This plate closes the top of a spraying drone's hub and holds what stands on it. Datum: hub centre, x right, y rear, mm.

- Eight arms, at 22.5° and every 45° on: M3 screws at radius 127 and 192, 19 either side of each arm. At full thrust each arm pushes 530 N up at 192 and pulls 470 N down at 127, shared with a lower plate.
- Eight 2 mm wall panels at radius 189, from 0°: tabs 12 wide, 60 apart.
- Legs: M4 screws at (±91.5, ±98) and (±91.5, ±134).
- Battery tray: M4 threads at (±93, ±38) and (0, ±93).
- Dome: M4 threads at radius 198, on the diagonals; foam seal 348 to 358 across.
- Battery sockets, 26 x 13, at (±22, 140); M3 threads 17.5 either side.
- Grommets for 18 mm holes at (±105, 0).
- From above, reach cable terminals within 60 of centre, and screws at (±105, -18) and (±70, 64).
- 120 a year.

The plate is a flat piece with many holes, so it is laser-cut from 2 mm 6061-T6 and anodised.

Two millimetres hold fewer than three turns of an M4 thread. The threads are therefore press-in nuts, in 5.4 mm holes for M4 and 4.2 mm for M3. The four M3 nuts sit only 4.3 mm from the edge of a battery socket's opening, 0.5 mm less than such nuts need, and the edge could bulge. A steel block that fits the 26.4 x 13.4 mm opening closely must therefore fill it while they are pressed in.

The outline has sixteen sides and measures 400 mm across at the arms. Between the arms its edge lies at only 194 mm, so four 22 mm wide ears carry the dome's screws at 198 mm, outside the hub's walls. The panel slots are 0.4 mm larger than the tabs.

A 172 mm window gives access to the terminals, and 8 mm holes pass a key to the four screws below. Six arm windows and three 44 mm holes take off another 44 g. All of them lie inside the foam seal, so none lets spray in. The two rear arms get no window, which leaves the plate whole round the battery sockets.

The part in build123d (millimetres):

```python
"""Upper plate."""

import math
from build123d import *

CUT = Mode.SUBTRACT
CLEAR = {3: 3.4, 4: 4.5, 5: 5.5}  # clearance holes, ISO 273
CLINCH = {3: (4.2, 6.3, 1.5), 4: (5.4, 7.9, 2)}  # self-clinching nuts: hole, body, height
LOOM_GROMMET = (14, 18, 21)
ARM_Z = 360
ARM_ANGLES = [22.5 + 45 * k for k in range(8)]
PLATE_T, PLATE_GAP = 2, 38
HUB_FLOOR = ARM_Z - PLATE_GAP / 2
HUB_BOTTOM = HUB_FLOOR - PLATE_T
HUB_R, HUB_CORNER = 200, 50
PANEL_R = 189
PANEL_T = 2
TAB_W, TAB_PITCH, TAB_PLAY = 12, 60, 0.4
CLAMP_R = 192
CLAMP_SCREWS = 38
BLOCK_R = 127
HUB_WINDOW = 172
BAY_WINDOW = 44
BAY_WINDOW_R = 144
DRIVER_HOLE = 8
ARM_WINDOW, ARM_WINDOW_R = (30, 22), 152
UPPER_GROMMETS = [(105, 0), (-105, 0)]
SKID_X = 175
SKID_Z = 16
LEG_Y = 116
LEG_SPLAY = 14.5
RAIL_Z = 194
LEAN = math.tan(math.radians(LEG_SPLAY))
LEG_TOP_X, RAIL_X = (SKID_X - (z - SKID_Z) * LEAN for z in (HUB_BOTTOM, RAIL_Z))
SOCKET_SCREWS = 36
LUGS = [(105, -18), (-105, -18), (70, 64), (-70, 64)]
DOME_RIM = 187
DOME_SCREW_R = 198
DOME_EAR = 22
POST_X = 93
POST_Y = 38
POSTS = [(x, y) for x in (POST_X, -POST_X) for y in (POST_Y, -POST_Y)]
TRAY_BOLTS = [(0, 93), (0, -93)]  # they prop the battery tray at the middle of its front and rear edges
PLUG_SIZE = (26, 13)
INLETS = [(22, 140), (-22, 140)]
INLET_SCREWS = 35


def ring_of(radius, count, start=0):
    return [(radius * math.cos(a), radius * math.sin(a)) for a in (math.radians(start + 360 * k / count) for k in range(count))]


def disc(d, z0, z1, at=((0, 0),), mode=Mode.ADD):
    with Locations(*[(x, y, (z0 + z1) / 2) for x, y in at]):
        Cylinder(d / 2, abs(z1 - z0), mode=mode)


def slab(size, z0, at=(0, 0), corner=0, mode=Mode.ADD):
    with BuildSketch(Plane((*at, z0))) as plan:
        RectangleRounded(*size[:2], corner) if corner else Rectangle(*size[:2])
    extrude(plan.sketch, size[2], mode=mode)


CLAMP_BOLTS, BLOCK_BOLTS = ([tuple(Vector(r, side * CLAMP_SCREWS / 2).rotate(Axis.Z, a))[:2] for a in ARM_ANGLES for side in (1, -1)] for r in (CLAMP_R, BLOCK_R))
LEG_CORNERS = [(1, -1), (1, 1), (-1, 1), (-1, -1)]
LEG_BOLTS = [(sx * LEG_TOP_X, sy * LEG_Y + side * SOCKET_SCREWS / 2) for sx, sy in LEG_CORNERS for side in (1, -1)]
DOME_BOLTS = ring_of(DOME_SCREW_R, 4, 45)
INLET_BOLTS = [(x + side * INLET_SCREWS / 2, y) for x, y in INLETS for side in (1, -1)]


def dome_plan():
    """The dome's rim, with an ear for each wing screw outside the hub's walls."""
    with BuildSketch() as plan:
        Circle(DOME_RIM)
        for angle in (45, -45):
            SlotCenterToCenter(2 * DOME_SCREW_R, DOME_EAR, rotation=angle)
        fillet(plan.vertices().filter_by(lambda v: Vector(v).length < DOME_RIM + 1 and abs(v.Y) > 1), 8)
    return plan.sketch


def hub_plate(eared=False):
    with BuildPart() as plate:
        with BuildSketch() as plan:
            Polygon(*[Vector(HUB_R, side * HUB_CORNER / 2).rotate(Axis.Z, a) for a in ARM_ANGLES for side in (-1, 1)], align=None)
            fillet(plan.vertices(), 6)
            if eared:
                add(dome_plan())
            with PolarLocations(PANEL_R, 8), GridLocations(0, TAB_PITCH, 1, 2):
                Rectangle(PANEL_T + TAB_PLAY, TAB_W + TAB_PLAY, mode=CUT)
        extrude(amount=PLATE_T)
        disc(CLEAR[3], 0, PLATE_T, CLAMP_BOLTS + BLOCK_BOLTS, CUT)
        disc(CLEAR[4], 0, PLATE_T, LEG_BOLTS, CUT)
    return plate.part


with BuildPart() as plate:
    add(hub_plate(eared=True))
    with BuildSketch(), Locations(*[Rot(0, 0, a) * Pos(ARM_WINDOW_R, 0) for a in ARM_ANGLES[:1] + ARM_ANGLES[3:]]):  # it stays whole round the battery sockets
        RectangleRounded(*ARM_WINDOW, 8)
    extrude(amount=PLATE_T, mode=CUT)
    disc(HUB_WINDOW, 0, PLATE_T, mode=CUT)
    disc(BAY_WINDOW, 0, PLATE_T, ring_of(BAY_WINDOW_R, 4, 180)[:3], CUT)
    disc(CLINCH[3][0], 0, PLATE_T, INLET_BOLTS, CUT)
    disc(CLINCH[4][0], 0, PLATE_T, POSTS + TRAY_BOLTS + DOME_BOLTS, CUT)
    disc(LOOM_GROMMET[1], 0, PLATE_T, UPPER_GROMMETS, CUT)
    disc(DRIVER_HOLE, 0, PLATE_T, LUGS, CUT)
    for at in INLETS:
        slab((PLUG_SIZE[0] + 0.4, PLUG_SIZE[1] + 0.4, PLATE_T), 0, at, 4, CUT)

result = plate.part
```
